- Sits between a battery and the steel strap that holds it down in a floor-cleaning robot, and stops the battery from rattling.
- The strap is 25 mm wide and crosses the battery's length; its legs are 250.8 mm apart inside.
- The battery is 250 mm long, weighs 7.25 kg, and has a plastic top whose edges are chamfered by 3 mm.
- Nominal gap between strap and battery: 2.8 mm. The battery stands on a rubber mat, so the gap varies.
- Load: jolts of 3 g over door sills and in the van.
- Damp air, now and then a splash.
- 300 a year.

The gap is small and uncertain, so the pad has to be springy and a little too thick. I use closed-cell foam, 4 mm free, which the strap squeezes by 1.2 mm, or 30 per cent. It still presses when the battery sits a little low, and closed cells don't soak up splashes.

The pad is as wide as the strap, 25 mm, and 200 mm long. It stops 25 mm short of the strap's legs at both ends, clear of the bends and of the battery's chamfers. A 3 g jolt is 7.25 × 3 × 9.81 = 213 N on 5,000 mm², about 43 kPa; whether the foam keeps its spring under that has to be tested.

It is laser-cut from sheet, with 3 mm corner radii, and glued under the strap so that it can't be lost when the battery is changed.

The part in FreeCAD (millimetres):

```python
"""Battery pad."""

import FreeCAD as App
import Part
from FreeCAD import Vector

STRAP_W = 25


def block(x0, x1, y0, y1, z0, z1, r):
    """A box with its upright edges rounded by r."""
    box = Part.makeBox(x1 - x0, y1 - y0, z1 - z0, Vector(x0, y0, z0))
    upright = [e for e in box.Edges if e.BoundBox.ZLength > (z1 - z0) / 2]
    return box.makeFillet(r, upright)


PAD_FOAM = 4

result = block(-100, 100, -STRAP_W / 2, STRAP_W / 2, 0, PAD_FOAM, 3)
Part.show(result)
```
